Vacuum inside a pump draws oil from the sump to the two rotor bearings. Each oil way needs a removable restrictor, fitted from underneath.

- Datum: a flat seat on the underside of an iron casting; heights run upward into it.
- The hole is 8.5 mm wide up to 16 mm, threaded M8 x 1 from 16 to 27 mm, and goes on to the bearing as a 6 mm passage.
- Oil comes in from one side through a 4 mm drilling, centred at 13 mm.
- An aluminium washer, 8 x 12 x 1 mm, seals on the seat against outside air.
- At the rear bearing, a base plate lies 10 mm below the seat.
- Flow: about 10 cm³/s at 1 bar, to be tested, with oil of 870 kg/m³. Hardly any oil may go round the restriction.
- Gauze upstream stops particles over 0.3 mm.
- Two per pump, 3,000 a year.

Oil enters from the side and must leave at the top, so this is a hollow screw with its thread beyond the inlet. The nine turns of M8 x 1 leave almost no way round the restriction.

The orifice is 1.2 mm: 0.6 x 1.13 mm² x √(2 x 10⁵ / 870) = 10 cm³/s. That holds for a short hole only, and between the side inlet and the tip lie 9.5 mm. With oil of 100 mm²/s, common in such pumps at 40 °C, friction along a 1.2 mm hole of that length would take 1.6 bar at that flow, so 1 bar would drive only about half as much. The hole is therefore 3 mm wide for the first 8 mm from the tip, which leaves at most 1.5 mm of it at 1.2 mm. Friction there takes 1.6 x 1.5 / 9.5 = 0.25 bar at 10 cm³/s, so 1 bar drives about 9 cm³/s: 0.9² + 0.9 x 0.25 = 1.0 bar. The orifice is four times as wide as the gauze openings, so what passes the gauze passes here. A 2 mm cross hole feeds it. With two open ends it has over five times the orifice's area, so the orifice alone sets the flow.

Nobody can tell where the cross hole will point once the screw is tight. The neck is therefore 6.6 mm in the 8.5 mm hole, and oil reaches it all round.

The part is turned from 14 mm hexagon bar in free-cutting steel and zinc plated. The bar's own flats serve the spanner and cover the 12 mm washer. Head and washer take 6 of the 10 mm below the seat.

The model, in FreeCAD:

```python
"""Oil jet. Z = 0 is the head's face under the washer, 1 mm below the seat; the tip, at -Z, points up in the pump."""

import FreeCAD as App
import Part
from FreeCAD import Vector
from math import cos, pi, sin

LEAD_IN = 0.8
JET_AF = 14
JET_HEAD = 5
JET_NECK_D = 6.6
JET_NECK = 17
JET_L = 26
JET_THREAD = (8, 1)
JET_CROSS = (2, -15.5)  # diameter, height of its axis
JET_ORIFICE = (1.2, 10)  # diameter, depth
JET_BORE = (3, 8)  # diameter, depth; keeps the orifice short, so that friction hardly slows the oil


def hexagon(af, z, height):
    r = af / 2 / cos(pi / 6)
    points = [Vector(r * cos(i * pi / 3), r * sin(i * pi / 3), z) for i in range(7)]
    return Part.Face(Part.makePolygon(points)).extrude(Vector(0, 0, height))


thread = Part.makeCylinder(JET_THREAD[0] / 2, JET_L - JET_NECK, Vector(0, 0, -JET_L))
end = [e for e in thread.Edges if abs(e.CenterOfMass.z + JET_L) < 0.01]
thread = thread.makeChamfer(LEAD_IN, end)

neck = Part.makeCylinder(JET_NECK_D / 2, JET_NECK, Vector(0, 0, -JET_NECK))
head = hexagon(JET_AF, 0, JET_HEAD)
body = thread.multiFuse([neck, head]).removeSplitter()

d, z = JET_CROSS
cross = Part.makeCylinder(d / 2, JET_NECK_D + 2, Vector(-JET_NECK_D / 2 - 1, 0, z), Vector(1, 0, 0))
d, depth = JET_ORIFICE
orifice = Part.makeCylinder(d / 2, depth, Vector(0, 0, -JET_L))
d, depth = JET_BORE
bore = Part.makeCylinder(d / 2, depth, Vector(0, 0, -JET_L))

result = body.cut(cross).cut(orifice).cut(bore).removeSplitter()
Part.show(result)
```
